Coolant that runs along the shaft of a small lathe spindle must be thrown off before it reaches the bearings, without any rubbing contact. The shaft has a 12.5 mm land behind a 13.5 mm neck; call the neck's rear face zero. Round it stands a fixed ring, with a 16.4 mm mouth up to 1.8 mm, a drained 17.2 mm groove from there to 4.6 mm, and then a wall. The part turns with the shaft at 7,200 rpm, carries no other load and is never taken off in service. 1,000 are needed each year.

A plain ring does this: 16 mm outside and 3 mm long. Its rim fills the mouth to within 0.2 mm and reaches 1.2 mm into the groove, so liquid leaving the rear edge lands where the drains are. It stops 1.6 mm short of the wall.

At 7,200 rpm the rim pulls 0.008 m x (754 rad/s)² = 4,550 m/s², about 460 g, which strips off any film. At standstill it is only a narrow gap.

The bore is 12.48 mm, 0.02 mm tight on the land, so it needs no screw or key that would upset the balance. It is pressed up to the neck, which sets its place along the shaft.

Nothing rubs on it, so it needs no hardening. Free-cutting stainless 303 resists the coolant and comes off the lathe finished, with its edges broken by 0.2 mm.

The model, in OpenSCAD:

```openscad
// Slinger.

$fn = 96;

EDGE = 0.2;
ABUT_D = 12.5;
SLINGER_D = 16;
SLINGER_L = 3;
SLINGER_PRESS = 0.02;

// The sketch that a turned ring is revolved from, with its free edges broken.
module half_section(outside, bore, length, edge = EDGE) {
    r_out = outside / 2;
    r_in = bore / 2;
    polygon([
        [r_in + edge, 0],
        [r_out - edge, 0],
        [r_out, edge],
        [r_out, length - edge],
        [r_out - edge, length],
        [r_in + edge, length],
        [r_in, length - edge],
        [r_in, edge]
    ]);
}

rotate_extrude()
    half_section(SLINGER_D, ABUT_D - SLINGER_PRESS, SLINGER_L);
```
